The inspection camera of a liquid handler rides on an upright screw axis. A support must hold that axis at the front edge of an 8 mm deck. Datum: the deck's top and front edge, on the camera's centreline.

- Deck: two 5.5 mm holes, 12 mm left and right of centre and 17 mm behind the edge, reached from below.
- Axis bed: 66 mm wide, from 12 mm below the datum to 144 mm above. Its flat back stands 2 mm in front of the deck's edge. Four M4 screws, 10 mm left and right at heights of 45 and 87 mm, reach 8 mm past that back.
- Load: 1.7 kg, centred about 40 mm in front of the bed's back (estimates). The camera must stay upright as it travels.
- Room: at heights of 65 to 68 mm an electronics tray leaves a notch from 49 mm left to 63 mm right, and 32 mm back from the edge.
- Indoor air, 15 to 30 °C; 40 a year.

A plain block serves best: two machined faces at a right angle set the camera axis upright, with no bracket joints to align. It is milled from 6061-T6, 40 x 26 x 104 mm, tumbled and anodised.

The front face projects 2 mm past the deck, so the bed can run down in front of the deck's edge. The block's back lies 24 mm behind the edge, 8 mm short of the tray's notch.

The camera's weight tips the block about the deck's edge: 17 N x 42 mm = 0.7 N m. Its two M5 threads, 10 mm deep in the foot, lie 17 mm behind that edge and share 700 / 17 = 41 N.

Bending is no concern. With 40 x 26³/12 = 58,600 mm⁴, that moment moves the upper screws by less than 0.001 mm. The four M4 threads for the bed go right through the block. It ends 17 mm above the upper pair.

CAD program (FreeCAD, mm):

```python
"""Camera post. The deck's top is z = 0 and its front edge y = 60, with y toward the back; x = 0 is the camera's centreline."""

import FreeCAD as App
import Part
from FreeCAD import Vector

UP = Vector(0, 0, 1)
BACK = Vector(0, 1, 0)
METRIC = {2: (0.4, 2.4, 4.5), 2.5: (0.45, 2.9, 5), 3: (0.5, 3.4, 6), 4: (0.7, 4.5, 8), 5: (0.8, 5.5, 10), 6: (1, 6.6, 11)}  # pitch, clearance, counterbore


def grid(xs, ys):
    return [(x, y) for x in xs for y in ys]


BEAM_X = -57
BED = {"X": 300, "Y": 156, "Focus": 88}
BED_T = 12
CARRIAGE_TOP = 21
AXIS_H = BED_T + CARRIAGE_TOP
BED_HOLES = {kind: grid((30, length - 30) if kind == "X" else (length / 2 - 21, length / 2 + 21), (-10, 10)) for kind, length in BED.items()}
FLIP_Z = 249
WRIST_HALF = 13
WRIST_ARM_T = 6
SHIM_T = 1
PLATE_T = 8
DECK = FLIP_Z + WRIST_HALF + WRIST_ARM_T + SHIM_T + 2 * AXIS_H
CAMERA_BED_Y = 46
CAMERA_BED_TOP = 487
CAMERA_POST_SCREWS = grid((BEAM_X - 12, BEAM_X + 12), (77,))


def on(way, level, points):
    """Places on the face at that level, with their z along way."""
    k = [abs(v) for v in way].index(1)
    return [(Vector(*p[:k], level, *p[k:]), way) for p in points]


def shifted(points, x, y):
    return [(x + u, y + v) for u, v in points]


def block(x0, x1, y0, y1, z0, z1):
    return Part.makeBox(x1 - x0, y1 - y0, z1 - z0, Vector(x0, y0, z0))


def holes(shape, d, places, depth=15):
    for at, way in places:
        shape = shape.cut(Part.makeCylinder(d / 2, depth, at, way))
    return shape


def tapped(shape, size, places, depth):
    """A blind thread, drilled three pitches deeper."""
    shape = holes(shape, size, places, depth)
    return holes(shape, size - METRIC[size][0], places, depth + 3 * METRIC[size][0])


DECK_TOP = DECK + PLATE_T

part = block(-20, 20, CAMERA_BED_Y + BED_T, 84, 0, 104)
part = holes(part, 4, on(BACK, CAMERA_BED_Y + BED_T, [(y, CAMERA_BED_TOP - x - DECK_TOP) for x, y in BED_HOLES["Y"]]), 30)
part = tapped(part, 5, on(UP, 0, shifted(CAMERA_POST_SCREWS, -BEAM_X, 0)), 10)

result = part
Part.show(result)
```
